An electrician connects our gearmotor in this box, in hosed-down halls at 40 °C (IP55). Sizes are in mm from the centre of its underside: x toward the fan, cables entering from -y.

- Below: a flat gasket on a 64 square stand, with M4 threads on a 52 square.
- Through the floor: an earth boss, 8.5 across and 3.8 high, at x -21, y -14.5; two lead sleeves, 4.5 across, at x -24 and -18, y 12.
- Inside: a terminal board, 32 x 50 x 10, long side along y, centred at x 6. Its two M4 screws are at y ±9. One sleeve passes beneath it, along x.
- Above: an 80 square lid and gasket. M4 screws on a 68 square reach 6 into the box.
- Cables: an M20 x 1.5 gland, 24 across flats, and a blanking plug.

Stay between x -59 and 67; 6,000 a year.

The box must keep hose water out, take a gland and plug, and lead wires to a terminal board. At 6,000 a year it is die cast in A380, which gives floor, bosses and outlets in one shot, then tapped and powder coated. Inside and outside lean 1.5 degrees the same way, so the part leaves the die and most walls stay 3 mm thick.

The cable side is thicker. After facing, about 5.3 mm is left at the entries, or 3.5 turns of M20 x 1.5 thread. The entries are 30 mm apart, so the gland, 27.7 mm across its corners, turns clear of the plug.

Two bosses hold the board 8 mm above the underside. Between them the floor dips by 1 mm, which makes a duct 6 mm high and 9 mm wide for the 4.5 mm sleeve.

The leads enter through a 15 mm outlet, whose upper lip is rounded to 1.5 mm to protect them.

CAD program (CadQuery, mm):

```python
"""Terminal box."""

import cadquery as cq

DRAFT = 1.5
POCKET_DRAFT = 3
WALL = 4.5
PITCH = {3: 0.5, 4: 0.7, 5: 0.8, 6: 1, 8: 1.25, 10: 1, 20: 1.5}
CORE = {3: 2.5, 4: 3.3, 5: 4.2, 6: 5, 8: 6.8, 10: 9, 20: 18.5}
CLEAR = {3: 3.4, 4: 4.5, 5: 5.5, 6: 6.6, 8: 9}
GLAND_M = 20
STAND_Z = -20.5
BOX_SCREWS = 52
LEAD_HOLE_X = 14.5
LEAD_HOLE_Z = -41.5
BOX_W, BOX_H, BOX_WALL, BOX_CORNER, BOX_CHAMFER, BAND_H = 78, 28.5, 3, 6, 3.5, 2
LID_W = 80
LID_SCREWS = 68
BOSS_D = 9
M4_THREAD = 9
ENTRY_X, ENTRY_Z, ENTRY_SEAT, ENTRY_SEAT_D, ENTRY_WALL, ENTRY_PAD_W = 15, 15.5, 38, 25, 6, 58
EARTH_OUTLET_D = 12
BOARD_X = 6
BOARD_Z = 8
LEAD_OUTLET_D, OUTLET_ROUND, DUCT_LENGTH, DUCT_DEPTH, DUCT_SLOPE = 15, 1.5, 42, 1, 45
STUD_PITCH = 18

EARTH_OUTLET, LEAD_OUTLET = ((LEAD_HOLE_Z - STAND_Z, y) for y in (-LEAD_HOLE_X, LEAD_HOLE_X))
BOARD_HOLES = [(BOARD_X, -STUD_PITCH / 2), (BOARD_X, STUD_PITCH / 2)]


def drafted(sketch, start, end, draft=DRAFT, center=(0, 0)):
    """Extrudes a sketch from z = start to z = end, narrowing by the draft."""
    return (
        cq.Workplane("XY", origin=(*center, start))
        .placeSketch(sketch)
        .extrude(end - start, taper=draft)
    )


def boss(d, start, end, points, draft=DRAFT):
    """Round bosses, d across at z = start, narrowing to a square end."""
    return (
        cq.Workplane("XY", origin=(0, 0, start))
        .pushPoints(points)
        .circle(d / 2)
        .extrude(end - start, taper=draft)
    )


def rect(w, h, radius=0):
    sketch = cq.Sketch().rect(w, h)
    return sketch.vertices().fillet(radius).reset() if radius else sketch


ENTRIES = [(-ENTRY_X, ENTRY_Z), (ENTRY_X, ENTRY_Z)]


def terminal_box_casting():
    room = BOX_W - 2 * BOX_WALL
    casting = (
        drafted(rect(BOX_W, BOX_W, BOX_CORNER), BOX_H, 0)
        .faces("<Z")
        .edges()
        .chamfer(BOX_CHAMFER)
        .union(drafted(rect(LID_W, LID_W, BOX_CORNER), BOX_H, BOX_H - BAND_H))
        .union(
            drafted(
                rect(ENTRY_PAD_W, ENTRY_WALL), BOX_H, ENTRY_Z,
                center=(0, (ENTRY_WALL - LID_W) / 2),
            )
        )
        .cut(
            drafted(
                rect(room, room + BOX_WALL - ENTRY_WALL, BOX_CORNER), BOX_H, BOX_WALL,
                center=(0, (ENTRY_WALL - BOX_WALL) / 2),
            )
        )
    )
    post = (LID_SCREWS + WALL) / 2
    posts = boss(
        BOSS_D + 2 * WALL - 2, BOX_WALL, BOX_H,
        [(x, y) for x in (-post, post) for y in (-post, post)],
    ).intersect(drafted(rect(BOX_W - 2, BOX_W - 2, BOX_CORNER), BOX_H, 0))
    casting = casting.union(posts)
    # The floor dips between the board's bosses, where one lead sleeve passes under the board.
    casting = casting.cut(
        drafted(
            rect(DUCT_LENGTH, STUD_PITCH, BOX_CORNER), BOX_WALL, BOX_WALL - DUCT_DEPTH,
            DUCT_SLOPE, center=(BOARD_X, 0),
        )
    ).union(boss(BOSS_D, BOX_WALL - DUCT_DEPTH, BOARD_Z, BOARD_HOLES))
    for d, place in ((EARTH_OUTLET_D, EARTH_OUTLET), (LEAD_OUTLET_D, LEAD_OUTLET)):
        casting = casting.cut(boss(d, BOX_WALL, 0, [place], POCKET_DRAFT))
    return casting.edges(
        cq.selectors.NearestToPointSelector((*LEAD_OUTLET, BOX_WALL))
    ).fillet(OUTLET_ROUND)


top = cq.Workplane("XY", origin=(0, 0, BOX_H))
seats = cq.Workplane("XZ", origin=(0, -ENTRY_SEAT, 0)).pushPoints(ENTRIES)

box = (
    terminal_box_casting()
    .copyWorkplane(top)
    .rarray(LID_SCREWS, LID_SCREWS, 2, 2)
    .hole(4, M4_THREAD)
    .copyWorkplane(top)
    .rarray(LID_SCREWS, LID_SCREWS, 2, 2)
    .hole(CORE[4], M4_THREAD + 3 * PITCH[4])
    .copyWorkplane(top)
    .pushPoints(BOARD_HOLES)
    .hole(4)
    .copyWorkplane(top)
    .rarray(BOX_SCREWS, BOX_SCREWS, 2, 2)
    .hole(CLEAR[4])
    .cut(seats.circle(ENTRY_SEAT_D / 2).extrude(BOX_WALL, combine=False))
    .cut(
        cq.Workplane("XZ", origin=(0, -ENTRY_SEAT, 0))
        .pushPoints(ENTRIES)
        .circle(GLAND_M / 2)
        .extrude(-(ENTRY_WALL + 1))
    )
)

result = box
```
